Under each motor pod of a drone a lamp shines down through the pod's 2.5 mm metal cover, and this part lets the light out and keeps rain from entering. The cover's opening is 14.3 × 23.3 mm with corners of about 3 mm; on the inner side a recess 17.8 × 26.8 mm and 1 mm deep surrounds it. A lamp board, 14 × 22 mm, is bonded on from inside, level with the cover's inner face, with its LEDs pointing outward. The part may stand out by up to 4 mm below the cover, and is not removed in service. Six per aircraft make 900 a year.

Clear, tough and hollow, in 900 pieces a year: that suits injection moulding in polycarbonate, which takes knocks from stones and grass better than acrylic.

The shape is a shallow cup with a flange. The flange is 16.4 × 25.4 × 1 mm, so it fills the recess's depth and lies flush inside the cover, with 0.7 mm round it for adhesive. From inside it can't fall out through the opening.

The body is 14 × 23 mm, 0.15 mm clear on each side, and stands 2.5 mm out of the cover so that light also leaves sideways. Its hollow is 11.6 × 20.6 mm and 3.7 mm deep, which gives the LEDs room and leaves a rim for the lamp board to sit on.

Walls of 1.25 mm and a face of 1.3 mm cool evenly. Inside and outside have 3° of draft, and the outer edge is rounded by 1.2 mm.

CAD program (build123d, mm):

```python
"""Lens. A clear cup, its flange at z = 0."""

import math
from build123d import *

LENS_X = 22
LENS = (14, 23)


def outline(*corners):
    """A face through corners (u, v) or (u, v, radius)."""
    with BuildSketch() as s:
        Polygon(*[c[:2] for c in corners], align=None)
        for c in corners:
            if len(c) > 2:
                fillet(s.vertices().sort_by_distance((c[0], c[1], 0))[0], c[2])
    return s.sketch


def rectangle(u0, u1, v0, v1, r=0):
    return outline(*[(u, v, r) if r else (u, v) for u, v in ((u0, v0), (u1, v0), (u1, v1), (u0, v1))])


def along(axis, sketch, start, end, mode=Mode.ADD):
    """Extrudes a sketch along x (drawn in y, z), y (in x, z) or z (in x, y)."""
    plane, way = {"x": (Plane.YZ, Vector(1, 0, 0)), "y": (Plane.XZ, Vector(0, 1, 0)), "z": (Plane.XY, Vector(0, 0, 1))}[axis]
    extrude(sketch.moved(Location(way * start) * plane.location), abs(end - start), dir=way * math.copysign(1, end - start), mode=mode)


def lens_outline(grow):
    return rectangle(LENS_X - LENS[0] / 2 - grow, LENS_X + LENS[0] / 2 + grow, -LENS[1] / 2 - grow, LENS[1] / 2 + grow, 3 + grow)


with BuildPart() as p:
    extrude(lens_outline(0).moved(Pos(-LENS_X, 0, -1)), 4, dir=(0, 0, -1), taper=3)
    fillet(p.edges().group_by(Axis.Z)[0], 1.2)
    along("z", lens_outline(1.2).moved(Pos(-LENS_X, 0)), -1, 0)
    extrude(lens_outline(-1.2).moved(Pos(-LENS_X, 0)), 3.7, dir=(0, 0, -1), taper=3, mode=Mode.SUBTRACT)
    fillet(p.faces().filter_by(Axis.Z).sort_by(Axis.Z)[1].edges(), 0.5)

result = p.part
```
